Four upright guide rods, 8 mm thick, stand in a printer and end flush with the top of its 6 mm top plate. Each is dropped in from above and must then stay down. Your piece keeps it there, and comes off when a rod is changed.

Datum: the rod's axis at the plate's upper face. The plate has two 3.4 mm holes at x = 9, y = ±8.4. On the other side a neighbouring 3 mm plate has a rounded corner, radius 4.3, centred at about (-9.5, 1.6); it may move by up to 1 mm when adjusted.

Sliding bearings drag the rod upward with 20 N at most. Room temperature; the caps are in plain view. 40 a year.

Both screws lie on one side, so the cap reaches over the rod from there. Its outline is drawn tight round three circles of radius 4.5: one at each screw, and one over the rod, moved 0.5 mm toward the screws. The cap thus ends at x = -4, level with the rod's edge, and leaves 1.3 mm to the neighbouring plate before that is adjusted.

At 5 mm thick, 20 N on a 9 mm arm is 0.18 N m. Even a section only 9 mm wide would see about 5 MPa, which is low for PLA.

It is printed flat with no support. The upper edge has a 1.2 mm chamfer. Two M3 screws go through cap and plate, so a rod comes out upward once they are undone.

The model, in FreeCAD:

```python
"""Rod cap."""

import FreeCAD as App
import Part
from FreeCAD import Vector

M3_HOLE = 3.4
ROD_CAP_T = 5
ROD_CAP_HOLES = [(9, -8.4), (9, 8.4)]


def make_rod_cap():
    centres = [Vector(0.5, 0, 0), *[Vector(x, y, 0) for x, y in ROD_CAP_HOLES]]
    triangle = Part.Face(Part.makePolygon([*centres, centres[0]]))
    cap = triangle.makeOffset2D(4.5).extrude(Vector(0, 0, ROD_CAP_T))
    top_edges = [e for e in cap.Edges if e.CenterOfMass.z > ROD_CAP_T - 0.01]
    cap = cap.makeChamfer(1.2, top_edges)
    holes = [Part.makeCylinder(M3_HOLE / 2, ROD_CAP_T + 2, Vector(x, y, -1)) for x, y in ROD_CAP_HOLES]
    return cap.cut(holes)


result = make_rod_cap()
Part.show(result)
```
